- Front flange of an excavator arm's box section, between two side plates whose inner faces are 184 mm apart.
- The side plates' front edge is straight, about 2,067 mm from the heel to where it meets the rounded nose.
- A plate lies across the side plates' top edges. It slopes down to the rear from the heel, at 44° to the front edge, and the flange must stop short of it.
- Bending of the whole arm: 107 kNm at its pivot, falling evenly to 52 kNm at a point 1,385 mm further down. There the side plates, 8 mm thick, are 166 mm deep.
- Two lugs, 20 mm thick and centred 80 mm either side of the middle, stand on the flange over 600 mm of its length. They take a 174 kN push from the bucket cylinder.
- Shock loads, mud and stones; 600 a year.

The side plates' edge is straight, so the flange can be a plain rectangle, 2,050 × 184 mm, laser cut from S355 with no bend. It is welded between the sides.

I set its outer face 8 mm inside their edges. That leaves a ledge for a fillet weld along each side, which a flush plate would not have.

The lower section decides the thickness, because depth falls faster than moment. With 8 mm flanges the section there has a second moment of about 21.0 × 10⁶ mm⁴. The flange's outer face, 75 mm from the middle, then sees 52 kNm × 75 / 21.0 × 10⁶, about 190 MPa. That leaves room below yield for shocks.

The cylinder's lugs stand close to the plate's edges, only 2 mm inside the side plates. Their push therefore passes almost straight into the sides, and the flange does not have to carry it across its width.

With square feet, though, the lugs would leave only 2 mm of the ledge free over those 600 mm, too little for the flange's fillet weld. I am therefore asking the lugs' designer for an 8 mm chamfer along the outer edge of each foot. That opens the ledge to 10 mm at the flange and clears a 6 mm fillet, which is laid before the lugs go on. The 2 mm gap left between lug and side is too narrow to weld down into, so an 8 mm fillet on the side plate's edge then bridges it and joins the two.

The part in CadQuery (millimetres):

```python
"""Arm front."""

from math import asin, atan2, cos, degrees, dist, radians, sin
import cadquery as cq


def polar(r, angle, about=(0, 0)):
    return about[0] + r * cos(radians(angle)), about[1] + r * sin(radians(angle))


def bearing(a, b):
    return degrees(atan2(b[1] - a[1], b[0] - a[0]))


BOOM_T = 8
ARM_W = 200
ARM_NOSE_R = 62
NOSE = (-10, -1655)
HEEL = (-350, 385)

t = BOOM_T
width = ARM_W - 2 * BOOM_T
shift = 8

# The front starts 17 mm below the heel, clear of the sloping top plate, and runs to a tangent of the nose circle
top = polar(17, -82, HEEL)
way = bearing(top, NOSE) - degrees(asin(ARM_NOSE_R / dist(top, NOSE)))

result = (
    cq.Workplane("XZ")
    .polyline([
        polar(-shift, way - 90, top),
        polar(ARM_NOSE_R - shift, way - 90, NOSE),
        polar(ARM_NOSE_R - shift - t, way - 90, NOSE),
        polar(-shift - t, way - 90, top),
    ])
    .close()
    .extrude(width / 2, both=True)
)
```
